The last gear stage of a drive wheel turns the hub from inside. Positions are from the wheel's mid-plane.

- Three planets on fixed axes, 36 mm from the wheel's axis, drive it. Each has 16 teeth of module 1, 20° pressure angle, profile shift +0.3, and is 16.8 mm long, centred on the mid-plane.
- The wheel must turn once for 5.5 turns of a planet.
- The hub offers a 122 mm bore from −6 to +9 mm. From −9 to −6 mm a lip narrows it to 116 mm. A 6 mm keyway, 2.8 mm deep, runs through it.
- Bearings stand at −9 and +9 mm and must not be touched.
- Torque reaches 165 N m when braking.
- It runs in gear oil. 600 wheels a year.

The ratio fixes the teeth: 16 × 5.5 = 88, and (88 − 16)/2 = 36 mm matches the planets' centres. The profile shift of 0.3 matches the planets' too.

In braking each mesh carries 165 N m / 0.044 m / 3 = 1.25 kN. The blank is turned from 42CrMo4, and the internal teeth are broached and induction hardened. Broaching suits a ring that is open at both ends.

The ring is 16 mm wide, which leaves 1 mm to each bearing. Its 122.06 mm outside is a 0.06 mm press in the hub. Over the last 2 mm it steps down to 114 mm, so it seats against the hub's lip while the teeth run on through it at full width.

A 6 mm keyway, 3.5 mm deep, secures the torque if the press should slip. There are still 12 mm of steel between the keyway's floor and the tooth roots.

The model, in CadQuery:

```python
"""Ring gear."""

import math
import cadquery as cq

EDGE = 0.5
KEYWAY = {4: (2.5, 1.8), 5: (3, 2.3), 6: (3.5, 2.8)}
MODULE = 1
ANNULUS_TEETH = 88
STEP_SHIFT = 0.3
TOOTH_THIN = 0.05
ANNULUS_OD, ANNULUS_W, ANNULUS_PRESS, ANNULUS_KEY = 122, 16, 0.06, 6
ANNULUS_STOP = -6
ANNULUS_REBATE = 114


def polar(r, angle):
    return (r * math.cos(math.radians(angle)), r * math.sin(math.radians(angle)))


def key_seat(shaft, wide):
    """The floor of a shaft's keyway, which faces +x."""
    return shaft / 2 - KEYWAY[wide][0]


def flank(module, teeth, shift, thin, root=1.25, tip=1.2, steps=2):
    """(radius, half angle) up one 20 degree involute flank. The outline is cut out of the ring, so its tip makes the ring's tooth roots."""
    pitch, pressure = module * teeth / 2, math.radians(20)
    base, involute = pitch * math.cos(pressure), lambda a: math.tan(a) - a
    half = (module * (math.pi / 2 + 2 * shift * math.tan(pressure)) - thin) / (2 * pitch) + involute(pressure)
    low, high = pitch + module * (shift - root), pitch + module * (shift + tip)
    radii = [low + (high - low) * k / steps for k in range(steps + 1)]
    return [(r, math.degrees(half - involute(math.acos(base / r)))) for r in radii]


def gear_outline(module, teeth, shift, thin, z=0, root=1.25, tip=1.1):
    """A spur gear with a tooth on +x."""
    side = flank(module, teeth, shift, thin, root, tip)
    outline = cq.Workplane("XY", origin=(0, 0, z))
    for k in range(teeth):
        at = 360 * k / teeth
        rise, fall = ([polar(r, at + way * a) for r, a in side] for way in (-1, 1))
        outline = outline.lineTo(*rise[0]) if k else outline.moveTo(*rise[0])
        outline = (
            outline.threePointArc(rise[1], rise[2])
            .lineTo(*fall[2])
            .threePointArc(fall[1], fall[0])
        )
    return outline.close()


ANNULUS_BORE, ANNULUS_SEAT = MODULE * (ANNULUS_TEETH - 2 + 2 * STEP_SHIFT), ANNULUS_OD + ANNULUS_PRESS


def annulus_teeth(z):
    return gear_outline(MODULE, ANNULUS_TEETH, STEP_SHIFT, -TOOTH_THIN, z, root=1.1, tip=1.25)


ring = (
    cq.Workplane("XY", origin=(0, 0, ANNULUS_STOP))
    .circle(ANNULUS_SEAT / 2)
    .extrude(ANNULUS_W / 2 - ANNULUS_STOP)
    .faces("<Z").edges().chamfer(EDGE)
    .faces("<Z").workplane()
    .circle(ANNULUS_REBATE / 2)
    .extrude(ANNULUS_W / 2 + ANNULUS_STOP)
    .faces("<Z").workplane()
    .hole(ANNULUS_BORE)
    .faces("<Z or >Z").edges().chamfer(EDGE)
)

keyway = (
    cq.Workplane("XY")
    .box(ANNULUS_KEY, ANNULUS_KEY, ANNULUS_W, centered=(False, True, True))
    .translate((key_seat(ANNULUS_OD, ANNULUS_KEY), 0, 0))
)

result = ring.cut(keyway).cut(annulus_teeth(-ANNULUS_W).extrude(2 * ANNULUS_W))
```
